- Separates a drawer from the two doors below it in a kitchen cabinet, and ties the cabinet's ends together.
- Datum: cabinet front face and centreline; heights from the floor.
- Ends: front uprights, 22 mm thick, inner edges 550 mm either side of centre; behind them the cabinet's sides, inner faces at 580 mm.
- Above: drawer front, lower edge at 792 mm. Below: doors, top edge at 766 mm. Each needs 2 mm of gap.
- Under its middle hangs a door stop, 140 mm wide, at depths 20 to 50 mm, with fixings 35 mm either side of centre. Shutting both doors pushes it back with up to 100 N.
- A screwdriver 40 mm across must pass upright behind the rail, centred at depth 88 mm.
- 300 a year.

The gaps leave exactly 22 mm of height, so the rail is a pine strip laid flat, 22 mm thick. Its depth is the real choice. The screwdriver's near side is at 68 mm; a 60 mm rail leaves 8 mm for the hand to wander.

Lying flat suits the load. Against 100 N from the doors, 60 mm of depth bends about 0.7 mm over 1100 mm. Under its own 0.75 kg it sags about 0.2 mm, well inside the 2 mm gap.

The rail is 1100 mm long between the uprights and 1160 mm behind them, so it also reaches the sides. A router cannot cut the square inner corners of those notches, so a 6 mm hole relieves each one and the uprights can stay square.

At each end one 8 mm dowel enters the upright and one the side. Two 3 mm pilots underneath, 16 mm deep, take the door stop's screws without breaking through.

CAD program (CadQuery, mm):

```python
"""Middle rail. y = 0 is the cabinet's front face; z = 0 is the rail's upper face, 790 mm above the floor."""

import cadquery as cq

WIDTH = 1200
BOARD = 20  # sides, bottom, back rail and fronts
FRAME = 22  # stiles, middle and bottom rails, and shelf
STILE_W = 50
MIDDLE_RAIL_W = 60  # narrow, so that a screwdriver passes behind it up to the worktop screws
RELIEF_D, RELIEF_IN = 6, 2  # clears the corner of each notch for the square stile
OPENING = WIDTH - 2 * STILE_W
INSIDE = WIDTH - 2 * BOARD
DOWEL_D = 8
EDGE_BORE = 20
MIDDLE_DOWELS = [42]
BLOCK_PILOT = 3
PILOT_DEPTH = 16
STOP_W = 30
BLOCK_HOLES = [-35, 35]
MIDDLE_END_DOWELS = [(OPENING / 2, FRAME / 2)] + [(INSIDE / 2, y) for y in MIDDLE_DOWELS]
RELIEFS = [(s * (OPENING / 2 + RELIEF_IN), FRAME - RELIEF_IN) for s in (-1, 1)]
STOP_PILOTS = [(x, BOARD + STOP_W / 2) for x in BLOCK_HOLES]
HANDS = (-1, 1)

# laid flat: the front part fits between the stiles, the rear part between the sides
rail = (
    cq.Workplane("XY", origin=(0, 0, -FRAME))
    .box(OPENING, FRAME, FRAME, centered=(True, False, False))
    .union(
        cq.Workplane("XY", origin=(0, FRAME, -FRAME))
        .box(INSIDE, MIDDLE_RAIL_W - FRAME, FRAME, centered=(True, False, False))
    )
)

reliefs = cq.Workplane("XY").pushPoints(RELIEFS).circle(RELIEF_D / 2).extrude(-FRAME)
rail = rail.cut(reliefs)

for s in HANDS:
    for x, y in MIDDLE_END_DOWELS:
        dowel = (
            cq.Workplane("YZ", origin=(s * x, y, -FRAME / 2))
            .circle(DOWEL_D / 2)
            .extrude(-s * EDGE_BORE)
        )
        rail = rail.cut(dowel)

pilots = (
    cq.Workplane("XY", origin=(0, 0, -FRAME))
    .pushPoints(STOP_PILOTS)
    .circle(BLOCK_PILOT / 2)
    .extrude(PILOT_DEPTH)
)
result = rail.cut(pilots)
```
